Main petrol tank of an unmanned helicopter, ahead of the rotor mast. Ten a year.

- Contents: at least 7 litres of petrol with two-stroke oil.
- It stands in a sheet-metal tray, 196 mm long and 205 mm wide inside, on two rubber strips 20 mm wide, 66 mm ahead of and behind the tray's centre.
- Two 20 mm webbing straps hold it down, running fore and aft 52 mm either side of the middle.
- Skin overhead: with its stopper, the tank may reach 255 mm above the strips.
- The stopper expands in a 24 mm hole. Its 34 mm flange stands 12 mm high, and it carries pickup, vent and level sender. Hoses expect it 40 mm ahead of the tank's centre.
- Loads: three times the fuel's weight in a hard landing, and steady vibration from the engine.

Petrol and vibration speak against seams, so the tank is moulded in one piece. Rotational moulding makes a closed hollow body without a core, and its simple mould suits ten a year. HDPE stands up to petrol and gives a little under the straps.

The body is 190 × 198 mm and 222 mm high. With a 3 mm wall it holds about 7.6 litres. It leaves 6 mm of play in the tray's length and 7 mm in its width, because moulding can leave the body 1% over size and petrol swells HDPE by about 2%. So it can grow to 195.7 × 203.9 mm, which the tray of 196 × 205 mm still takes. A body of 194 × 204 mm, 225 mm high, would hold about 8 litres, but could grow to 200 × 210 mm and jam. Its edges are rounded at 14 to 16 mm, so that powder runs into the corners and the wall stays even there; the straps also bend over them without a sharp crease.

The neck stands 40 mm ahead of centre, 44 mm wide and 12 mm high, so the stopper's flange has a flat to sit on. It is hollow like the rest, and the 24 mm hole is cut through its 3 mm top. With the stopper in place the height is 246 mm, and the same growth brings it to 253 mm, inside the 255 allowed; with a body 225 mm high it would come to 256 mm.

CAD program (CadQuery, mm):

```python
"""Front fuel tank."""

import cadquery as cq

FRONT_TANK = (190, 198, 222)  # leaves room in the tray for 3% of growth, from moulding and petrol
TANK_WALL, TANK_R, NECK_D, NECK_H, NECK_X, NECK_BORE = 3, 14, 44, 12, -40, 24


def tank_form(size, inset=0):
    length, width, height = size
    top = height - inset
    neck = cq.Workplane("XY", origin=(NECK_X, 0, top)).circle(NECK_D / 2 - inset).extrude(NECK_H)
    return (
        cq.Workplane("XY", origin=(0, 0, inset))
        .box(length - 2 * inset, width - 2 * inset, height - 2 * inset, centered=(True, True, False))
        .edges("|X")
        .fillet(TANK_R + 2 - inset)
        .faces("<X or >X")
        .edges()
        .fillet(TANK_R - inset)
        .union(neck)
        .edges(cq.selectors.NearestToPointSelector((NECK_X, 0, top + NECK_H)))
        .fillet(6 - inset)
        .edges(cq.selectors.NearestToPointSelector((NECK_X, 0, top)))
        .fillet(3 + inset)
    )


size = FRONT_TANK

bore = cq.Workplane("XY", origin=(NECK_X, 0, size[2])).circle(NECK_BORE / 2).extrude(NECK_H)
shell = tank_form(size).cut(tank_form(size, TANK_WALL)).cut(bore)

result = shell
```
